Twenty-eight magnets turn round the stator of a model aircraft's motor at about 9,600 rpm, and this ring holds them and closes their magnetic circuit. Distances count rearward from the shoulder of the aluminium bell that carries the ring on a spigot of 112.08 ± 0.0175 mm diameter and 9.5 mm length, with retaining compound. The magnets, 9.5 mm wide, 20 mm long and 4.2 g each, lie from 8 to 28 mm with their backs on a 112 mm diameter, and work at about 1.03 T. A fixed plate begins at 29.5 mm. The firewall bolts' heads leave room for a diameter of 118.8 mm. It meets damp outdoor air, and 300 are made a year.

The ring must conduct flux, so it is mild steel, S235. Half of each pole's flux passes along the wall: 1.03 × 9.5 / 2 / 3 = 1.6 T in 3 mm. A 2 mm wall would need 2.4 T, more than the steel carries. With the 112 mm bore that makes 118 mm outside, which passes the bolt heads by 0.4 mm.

Strength is no problem. At full speed the ring's own mass gives 26 MPa of hoop stress. The magnets, at 230 N each, add 230 × 28 / (2π × 3 × 28.5) = 12 MPa. The press fit adds most. At its tightest the spigot is 0.115 mm over the bore, and its 2.8 mm aluminium wall gives way more than the steel, which takes 24% of that: 0.115 / 112 × 0.24 × 210,000 = 52 MPa. All three make 90 MPa, and S235 yields at 235 MPa.

A length of 28.5 mm covers the magnets by 0.5 mm and stays 1 mm from the fixed plate. I turn and bore it from seamless tube in one chucking, so wall and bore run true, then part it off and nickel-plate it against rust. The bore is held to JS7 for the press fit, and all edges have a 0.3 mm chamfer. The ring is shrunk on with retaining compound, because aluminium shrinks more than steel in frost: 40 K of cooling takes 0.0000115 × 112 × 40 = 0.05 mm from a press that is only 0.045 mm at its loosest.

The part in FreeCAD (millimetres):

```python
"""Magnet ring."""

import FreeCAD as App
import Part
from FreeCAD import Vector

DRUM_D = 118
EDGE = 0.3
RING_L = 28.5
RING_BORE = 112


def ring_section(bore, outside, length, edge):
    """Half section of a ring with four chamfered edges."""
    a, b = bore / 2, outside / 2
    return [(a + edge, 0), (b - edge, 0), (b, edge), (b, length - edge), (b - edge, length), (a + edge, length), (a, length - edge), (a, edge)]


points = [Vector(x, 0, z) for x, z in ring_section(RING_BORE, DRUM_D, RING_L, EDGE)]
section = Part.Face(Part.makePolygon(points + [points[0]]))
ring = section.revolve(Vector(0, 0, 0), Vector(0, 0, 1), 360)

result = ring
Part.show(result)
```
